For the fast setting of a toy car's gearbox, 40,000 a year, a toothed piece on the output's axis must be driven at twice the speed of a 20-tooth nylon wheel (module 0.8, 20°, shifted in by 0.25) whose shaft is 12 mm away, and must pass the drive on to a rear half-axle. With distances from the gearbox's middle plane, positive toward that axle, the wheel lies from 2.1 to 5.5, the output's other half, which carries a wheel 17 across, begins at -1.6, and a 3 mm steel hexagon from -8 to 8 joins the two with up to 0.18 N m. The case wall with its 10.6 bore runs from 13.5 to 15 with a fixed rod behind it, and the axle, a cross of 7.5 over ribs 1.7 thick with a groove at 11, ends at 8.5.

Twice the speed of a 20-tooth wheel means 10 teeth. They are shifted outward by 0.25 module, which thickens their roots. The teeth run from -1.5 to about 6, so they cover the wheel's full face.

The core is 6.4 across at the roots, which leaves about 1.5 round the hexagon's corners. The hexagon is pressed in for 9.5, 0.06 tight.

Past the teeth comes a hub with a shoulder of about 12, wider than the 10 mm toothed part. If this piece were moulded in one with the output's other half, its teeth would be shut in between two larger diameters and could not be drawn along the axis. As a separate piece it can, parted between pinion and hub.

The hub's 10.4 journal runs in the wall, and its eight-groove socket takes the axle at every 45°. Acetal runs well on the nylon wheel. Three pin gates sit on the hub's end, which stops 0.5 short of the rod.

CAD program (build123d, mm):

```python
"""Output pinion. The output's long pinion, for the fast setting. z = 0 is the gearbox's middle plane, and the hub points to +z, toward its half-axle."""

import math
from functools import cache
from build123d import *

PITCH = 10
HALF = PITCH / 2
AXLE_GRIP = 0.09
GRIP = 0.06
RING = 0.04
RING_AT = 2.5
RING_RAMP = 0.5
AXLE_RING = 0.1  # the ring in a splined hub, which only the axle's ribs pass
AXLE_SEAT, RIB_PLAY = 2.5, 0.1  # a splined hub grips the tips of two opposite ribs, this far on each side of its ring; the other tips and all flanks have this play
PLAY = 0.2  # of running fits
LEAD = 0.3  # lead-in chamfers
DRAFT, ROUND_DRAFT, HOLE_DRAFT = 0.55, 0.75, 1
WALL = 1.5
AXLE_D, AXLE_RIB, SPLINE_BORE = 7.5, 1.7, 6.2
REAR_AXLE_X = 8.5
PRESSURE, SHIFT, BACKLASH = 20, 0.25, 0.16  # profile shift and backlash, in modules
MODULE = 0.8
PINION_TEETH = 10
VESTIGE = 0.5
CASE_HALF = 15
GEAR_W = 3.3
PLANE_STEP = 3.8
PLANES = {name: k * PLANE_STEP for name, k in (("Output", 2), ("Green", 1), ("Blue", 0), ("Orange", -1))}  # where each large wheel lies along its shaft
OUTPUT_D = 10.4
OUTPUT_SOCKET = 6.6
OUTPUT_SPLIT = 1.5
OUTPUT_HEX = 3
BASE = (Align.CENTER, Align.CENTER, Align.MIN)
CUT = Mode.SUBTRACT


def sin(angle):
    return math.sin(math.radians(angle))


def cos(angle):
    return math.cos(math.radians(angle))


def turned(*profile):
    """A body of revolution about z, from (radius, z) points."""
    with BuildPart() as body:
        with BuildSketch(Plane.XZ):
            Polygon(*profile, align=None)
        revolve()
    return body.part


def block(x0, x1, y0, y1, z0, z1, taper=0):
    """A rib or pad that rises from z0 to z1 and narrows by its draft."""
    with BuildPart() as body:
        with BuildSketch(Plane.XY.offset(z0) if z1 > z0 else Plane((0, 0, z0), (1, 0, 0), (0, 0, -1))):
            with Locations(((x0 + x1) / 2, math.copysign(1, z1 - z0) * (y0 + y1) / 2)):
                Rectangle(abs(x1 - x0), abs(y1 - y0))
        extrude(amount=abs(z1 - z0), taper=taper)
    return body.part


def boss(radius, z0, z1):
    """A drafted round boss, or the pin of a cored hole: the radius holds at z1, and grows toward z0."""
    return turned((0, z0), (radius + abs(z1 - z0) * sin(ROUND_DRAFT), z0), (radius, z1), (0, z1))


def put(feature, *places, mode=Mode.ADD):
    """Adds a feature to the piece being built, or cuts it, at each place."""
    with Locations(*places):
        add(feature, mode=mode)


def ring(radius, at=RING_AT, flat=0, height=RING):
    """The (radius, z) points of a hole's ring, or with a flat of the groove for it; radius gives the plain face's at each z."""
    crest = [(radius(at) - height, z) for z in sorted({at - flat, at + flat})]
    start, end = at - flat - RING_RAMP, at + flat + RING_RAMP
    return [(radius(start), start), *crest, (radius(end), end)]


@cache
def spline_socket(depth, ring_at):
    """Eight grooves that take the axle's cross in two positions; narrowest at z = 0. In either position only two opposite floors have the ring and grip, so the hub springs oval."""
    rib, seat = (AXLE_RIB + RIB_PLAY) / 2, ring_at + AXLE_SEAT
    reach = lambda z: (AXLE_D - AXLE_GRIP) / 2 + max(z - seat, 0) * sin(HOLE_DRAFT)
    floor = [(reach(0), 0), *ring(reach, ring_at, height=AXLE_RING)] if ring_at else ring(reach, 0, height=AXLE_RING)[1:]
    pair = block(-rib, rib, -HALF, HALF, 0, depth, -DRAFT)
    with BuildPart() as free:
        put(pair, Rot(0, 0, 90), Rot(0, 0, 135))
        Cylinder((AXLE_D + RIB_PLAY) / 2, depth, align=BASE, mode=Mode.INTERSECT)
    with BuildPart() as socket:
        put(pair, Rot(0, 0, 0), Rot(0, 0, 45))
        add(boss(SPLINE_BORE / 2, depth, 0))
        add(turned((0, 0), *floor, (reach(seat), seat), (reach(depth), depth), (0, depth)), mode=Mode.INTERSECT)
        add(free.part)
    return socket.part


def gear_section(module, teeth, shift):
    """Involute teeth with fully rounded roots; one of them points along x. The tips of a pinion that is shifted far are cut back."""
    pitch = module * teeth / 2
    base, tip, root = pitch * cos(PRESSURE), pitch + module * (1 + min(shift, SHIFT)), pitch - module * (1.25 - shift)
    involute = lambda angle: math.degrees(math.tan(angle) - angle)
    thick = module * (math.pi / 2 + 2 * shift * math.tan(math.radians(PRESSURE)) - BACKLASH)
    half = lambda r: math.degrees(thick / 2 / pitch) + involute(math.radians(PRESSURE)) - involute(math.acos(min(base / r, 1)))
    at = lambda r, angle: (r * cos(angle), r * sin(angle))
    step = 360 / teeth
    gap = step / 2 - half(base)
    foot = min(root * cos(gap) / (1 - sin(gap)), base)  # where the root's round meets the flank
    flank = (foot, (2 * base + tip) / 3, tip) if foot > base - 0.05 else (foot, base, (2 * base + tip) / 3, tip)
    with BuildSketch() as section:
        with BuildLine():
            for k in range(teeth):
                rise, fall = ([at(r, k * step + side * half(r)) for r in flank] for side in (-1, 1))
                for points in (rise, fall):
                    if len(points) > 3:
                        Line(*points[:2])
                    ThreePointArc(*points[-3:])
                Line(rise[-1], fall[-1])
                ThreePointArc(fall[0], at(root, (k + 0.5) * step), at(foot, (k + 1) * step - half(foot)))
        make_face()
    return section.sketch


def teeth(module, count, z0, z1, shift=SHIFT):
    """Adds a toothed wheel to the piece being built: pinions are shifted out, wheels in."""
    section = gear_section(module, count, shift if count < 17 else -shift)
    extrude(section.moved(Pos(0, 0, z0)), amount=z1 - z0, dir=(0, 0, 1))


def output_half(collar_from, inner_end):
    """Finishes a half of the output: its hub toward +z, with the socket for an axle, and the hole for the hexagon shaft."""
    r, neck, end, floor = OUTPUT_D / 2, CASE_HALF - WALL - PLAY, CASE_HALF - VESTIGE, CASE_HALF - OUTPUT_SOCKET
    add(turned((0, end), (r - LEAD, end), (r, end - LEAD), (r, neck), (r + 0.7, neck), (r + 0.8, collar_from), (0, collar_from)))
    put(spline_socket(OUTPUT_SOCKET, REAR_AXLE_X + RING_AT - floor), Pos(0, 0, floor), mode=CUT)
    add(turned((0, end), (AXLE_D / 2 + LEAD, end), (AXLE_D / 2 - 1, end - 1 - LEAD), (0, end - 1 - LEAD)), mode=CUT)
    extrude(hexagon(OUTPUT_HEX - GRIP).moved(Pos(0, 0, inner_end)), amount=floor - inner_end, dir=(0, 0, 1), mode=CUT)
    add(turned((0, inner_end), (OUTPUT_HEX / 2 + 0.4, inner_end), (OUTPUT_HEX / 2 - 0.2, inner_end + 0.6), (0, inner_end + 0.6)), mode=CUT)


def hexagon(across):
    with BuildSketch() as section:
        RegularPolygon(across / 2, 6, major_radius=False)
    return section.sketch


low = PLANES["Output"] - GEAR_W / 2
with BuildPart() as gear:
    teeth(MODULE, PINION_TEETH, -OUTPUT_SPLIT, low)
    output_half(low, -OUTPUT_SPLIT)

result = gear.part
```
